- One half of the cover round a swivelling column; it hides a cylinder, hoses and leads and carries two buttons. No structural load.
- Datum: swivel axis, x to the back, z up from the fixed deck, which it mustn't touch. The other half meets it at y = 0.
- Frame inside: a plate whose outer face is at y = 32.5, with M3 threads at x -7 and 23, z 22 and 160.
- An arm's foot 50 wide, centred on y = 0, swings about an axis at x 12, z 246, and needs the top and back open.
- Stop button in a 16 mm hole on the side at x -3, z 140; set button, also 16, on the back at y 12, z 140. Both clamp walls of about 3.
- The halves must also be held together at the front.
- Gloved hands and wet cloths touch it.
- 50 a year.

Fifty faceted covers with bosses and tabs inside don't pay for a mould, and nothing loads them. They are sintered in PA12 and painted, with a 3 mm wall, which also suits the button nuts.

The column is 105 deep and 80 wide over both halves, with a nose narrowing to the front and 10 mm roundings round the top. It starts 1 mm above the deck. The slot for the arm is 52.6 wide, 1.3 clear on each side.

Four bosses bridge the 4.5 mm between wall and frame, so the screws can't pull the wall in. Their heads sink 3 mm, level with the surface.

At the front two tabs reach behind the other half, at z 22 and 160. Each takes a brass M3 insert, so a countersunk screw from outside closes the seam and can be undone often without wearing the nylon.

The part in CadQuery (millimetres):

```python
"""Far column shell."""

import cadquery as cq

COLUMN_FRONT, COLUMN_BACK, COLUMN_W, NOSE_W, NOSE_END, COLUMN_CORNER = 50, 55, 80, 40, 24, 16
COLUMN_PROFILE = [(-60, 212), (-36, 216), (17, 290), (60, 250)]
COLUMN_WALL, COLUMN_EDGE, FORK_W, FORK_FRONT, FORK_SILL = 3, 10, 52.6, 39, 212
COLUMN_SCREWS, COLUMN_SINK = [(x, z) for x in (-7, 23) for z in (22, 160)], 3
SEAM_SCREWS, SEAM_Y = (22, 160), -4.5
STOP_BUTTON, BUTTON_HOLE = (-3, 140), 16.4
SET_BUTTON = (12, 140)
FOOT_W = 53
CHEEK_T = 6

CHEEK_OUTSIDE = FOOT_W / 2 + CHEEK_T


def round_corner(wire, point, radius):
    """Fillet the corner of a side profile nearest to (x, z)."""
    target = cq.Vector(point[0], 0, point[1])
    corner = min(wire.Vertices(), key=lambda v: (v.Center() - target).Length)
    return wire.fillet2D(radius, [corner])


def column_body(inset=0):
    """A faceted post whose top rises from the nose to the ears of the fork."""
    half, nose = COLUMN_W / 2, NOSE_W / 2
    outline = [(-COLUMN_FRONT, -nose), (-NOSE_END, -half), (COLUMN_BACK, -half), (COLUMN_BACK, half), (-NOSE_END, half), (-COLUMN_FRONT, nose)]
    plan = cq.Wire.makePolygon([cq.Vector(x, y, 1 - inset) for x, y in outline], close=True)
    plan = plan.fillet2D(COLUMN_CORNER, plan.Vertices())

    profile = [(60, -20), *COLUMN_PROFILE[::-1], (-60, -20)]
    side = cq.Wire.makePolygon([cq.Vector(x, 0, z) for x, z in profile], close=True)
    side = round_corner(side, COLUMN_PROFILE[2], 36)
    side = round_corner(side, COLUMN_PROFILE[1], 14)

    if inset:
        plan = plan.offset2D(-inset)[0]
        side = side.offset2D(-inset)[0]

    def across(e):
        return e.geomType() == "LINE" and abs(e.Center().y) < 1 and -45 < e.Center().x < 50

    return (
        cq.Workplane("XY").add(plan).toPending().extrude(300)
        .intersect(cq.Workplane("XZ").add(side).toPending().extrude(COLUMN_W, both=True))
        .edges()
        .filter(lambda e: e.BoundingBox().zmin > 200 and not across(e))
        .fillet(COLUMN_EDGE - inset)
    )


wall = COLUMN_FRONT - COLUMN_WALL
shell = column_body().cut(column_body(COLUMN_WALL))

# mouth for the arm's foot
mouth = (
    cq.Workplane("XY", origin=(-FORK_FRONT, 0, FORK_SILL - 10))
    .box(FORK_FRONT + COLUMN_BACK - 4, FORK_W, 100, centered=(False, True, False))
    .edges("|Z")
    .fillet(19)
)
fork = (
    cq.Workplane("XY", origin=(0, 0, FORK_SILL))
    .box(COLUMN_W, FORK_W, 100, centered=(False, True, False))
    .edges("|X")
    .fillet(12)
)
shell = shell.cut(mouth).cut(fork)

# the half on the +y side
shell = shell.intersect(cq.Workplane("XY").box(400, 100, 800, centered=(True, False, True)))

# screw bosses and their counterbored holes
shell = shell.union(
    cq.Workplane("XZ", origin=(0, CHEEK_OUTSIDE, 0))
    .pushPoints(COLUMN_SCREWS)
    .circle(5)
    .extrude(-(COLUMN_W / 2 - 1 - CHEEK_OUTSIDE))
)
outside = cq.Workplane("XZ", origin=(0, COLUMN_W / 2, 0))
shell = shell.cut(outside.pushPoints(COLUMN_SCREWS).circle(1.8).extrude(10, combine=False))
shell = shell.cut(outside.pushPoints(COLUMN_SCREWS).circle(3.1).extrude(COLUMN_SINK, combine=False))

# button holes
shell = shell.cut(
    cq.Workplane("XZ", origin=(0, COLUMN_W / 2, 0))
    .pushPoints([STOP_BUTTON])
    .circle(BUTTON_HOLE / 2)
    .extrude(COLUMN_WALL + 1)
)
shell = shell.cut(
    cq.Workplane("YZ", origin=(COLUMN_BACK, 0, 0))
    .pushPoints([SET_BUTTON])
    .circle(BUTTON_HOLE / 2)
    .extrude(-(COLUMN_WALL + 1))
)

# tabs behind the seam
shell = shell.union(
    cq.Workplane("XY")
    .pushPoints([(-wall, 0, z) for z in SEAM_SCREWS])
    .box(5, 20, 12, centered=(False, True, True))
)
shell = shell.union(
    cq.Workplane("XY")
    .pushPoints([(-wall - 1, 0, z) for z in SEAM_SCREWS])
    .box(2, 10, 12, centered=(False, False, True))
)
shell = shell.cut(
    cq.Workplane("YZ", origin=(-wall, 0, 0))
    .pushPoints([(SEAM_Y, z) for z in SEAM_SCREWS])
    .circle(4 / 2)
    .extrude(5)
)

result = shell
```
